This part joins motor and gear in a robot's elbow drive. Positions are along the axis from the gear's rear face, plus towards the motor.

- Gear: pilot bore Ø89, 2 deep; twelve M4 threads on Ø102 from 0°, and two M3 at 45° and 225°. Its cup, Ø61 inside, is open ahead; the wave generator ends at −23. An O-ring, 92 × 1.5, in the gear's rear face seals on this part's flange.
- Joint housing: bore Ø110, with a shoulder at +6 that clamps this part to the gear. Its passage beyond is Ø94.6.
- Rotor bearing 40 × 52 × 7, front face at −10.5, thrust 164 N both ways. Ahead of it runs a shaft snap ring, Ø48.2 when spread for fitting, then a 40 × 50 × 4 seal.
- Stator Ø80 × 28, front at +5, 2.9 N m peak.
- Brake plate at +37: pilot Ø79.96, 2.5 long, with six M3 screws on Ø87 from 30°.

Grease must stay on the gear's side. 1,000 a year.

Everything here is concentric, so the part is turned from 6061-T6 in two set-ups, then drilled. Aluminium also leads the stator's heat to the housing.

A nose of Ø59.5 reaches into the gear's cup, which saves length: seal and bearing sit inside the gear. It ends at −17, 6 mm short of the wave generator. The bearing rests on a shoulder and is locked by a DIN 472 snap ring, so thrust is held both ways. The groove is Ø55, with 4.5 mm of metal behind it, three times its depth, and 2.25 mm of wall outside. Ahead of the bearing the bore is Ø48.5, just enough for the spread shaft ring to pass.

The stator is bonded into an Ø80 bore. The wall round it is 7 mm, which leaves 2 mm either side of the M3 threads. A 6 mm flange lies between gear and housing. Two counterbored M3 screws hold the gear on until the housing's screws clamp the stack.

The model, in OpenSCAD:

```openscad
// Elbow motor carrier. z runs towards the motor, and the gear's rear face is at z = 39.

$fn = 96;
TURNED_FN = 360;
eps = 0.01;

PLAY = 0.04;
SLIP = 0.12;  // registers of bolted flanges
PRESS = 0.012;  // bearing seats, k5 and N7
LEAD = 0.5;  // lead-in chamfer
EDGE = 0.3;  // broken edge
PILOT = 1.5;
SEAL_WIDTH = 4;

// bearing 6808
bearing_d = 52;
bearing_width = 7;

// DIN 472 ring in the bore
bore_ring_thick = 2;
bore_ring_root = 55;
bore_ring_groove = 2.15;
bore_ring_land = 4.5;

// DIN 471 ring on the shaft
shaft_ring_room = 2.5;
shaft_ring_way = 48.5;

gear_d = 110;
gear_front = 5;
gear_length = 34;
race_d = 89;
flex_d = 61;
carrier_d = 94;
carrier_flange = 6;
carrier_web = 4.5;
seal_d = 50;
stator_d = 80;
stator_length = 28;
plate_thick = 6;

// screw circles: count, circle diameter and the angle of the first
gear_bolts = [12, 102, 0];
gear_bolt_clear = 4.5;
hold_bolts = [2, 102, 45];
hold_bolt_m = 3;
hold_bolt_clear = 3.4;
hold_bolt_counterbore = 6;
plate_bolts = [6, 87, 30];
plate_bolt_m = 3;
plate_bolt_length = 10;
plate_bolt_pitch = 0.5;

gear_rear = gear_front + gear_length;
shoulder = gear_rear + carrier_flange;
floor_z = gear_rear - PILOT + carrier_web;
snap_at = floor_z - bore_ring_land - bore_ring_thick;
bearing_front = snap_at - bearing_width;
nose = bearing_front - shaft_ring_room - SEAL_WIDTH;
stator_front = floor_z + 2;
stator_rear = stator_front + stator_length;
carrier_rear = stator_rear + 4;

hold_seat = shoulder - hold_bolt_m - 0.4;
// A blind thread goes two pitches past the screw's tip.
thread_depth = plate_bolt_length - (plate_thick - PILOT) + 2 * plate_bolt_pitch;

// [radius, z] points of a turned section from its corners [diameter, z] or [diameter, z, chamfer].
function outline(corners) =
    let (n = len(corners), spots = [for (c = corners) [c[0] / 2, c[1]]])
    [for (k = [0 : n - 1]) each
        len(corners[k]) > 2
            ? [for (j = [k + n - 1, k + 1])
                let (side = spots[j % n] - spots[k])
                spots[k] + side / norm(side) * corners[k][2]]
            : [spots[k]]];

// Revolves a section about the z axis.
module turned(points) {
    rotate_extrude($fn = TURNED_FN) polygon(points);
}

module ring(bore, d, z0, z1) {
    turned(outline([[bore, z0], [d, z0], [d, z1], [bore, z1]]));
}

// Holes along the z axis, from z0 to z1.
module holes(bolts, d, z0, z1) {
    for (k = [0 : bolts[0] - 1])
        rotate([0, 0, bolts[2] + 360 * k / bolts[0]])
            translate([bolts[1] / 2, 0, z0])
                cylinder(d = d, h = z1 - z0);
}

module motor_carrier_body() {
    seat = bearing_d - PRESS;
    nose_d = flex_d - 1.5;
    pilot = race_d - PLAY;
    flange = gear_d - 2 * SLIP;
    lip = shaft_ring_way;
    turned(outline([
        [seal_d, nose, LEAD],
        [nose_d, nose, LEAD],
        [nose_d, gear_rear - PILOT],
        [pilot, gear_rear - PILOT, EDGE],
        [pilot, gear_rear],
        [flange, gear_rear, EDGE],
        [flange, shoulder, LEAD],
        [carrier_d, shoulder],
        [carrier_d, carrier_rear, EDGE],
        [stator_d, carrier_rear, LEAD],
        [stator_d, stator_front],
        [stator_d - 4, stator_front],
        [stator_d - 4, floor_z],
        [seat, floor_z, EDGE],
        [seat, bearing_front],
        [lip, bearing_front],
        [lip, nose + SEAL_WIDTH],
        [seal_d, nose + SEAL_WIDTH]
    ]));
}

// Groove for the snap ring behind the front bearing.
module carrier_groove() {
    rear = snap_at + bore_ring_thick;
    ring(bearing_d - PRESS - 1, bore_ring_root, rear - bore_ring_groove, rear);
}

difference() {
    motor_carrier_body();
    carrier_groove();
    holes(gear_bolts, gear_bolt_clear, gear_rear - eps, shoulder + eps);
    holes(hold_bolts, hold_bolt_clear, gear_rear - eps, shoulder + eps);
    holes(hold_bolts, hold_bolt_counterbore, hold_seat, shoulder + eps);
    holes(plate_bolts, plate_bolt_m, carrier_rear - thread_depth, carrier_rear + eps);
}
```
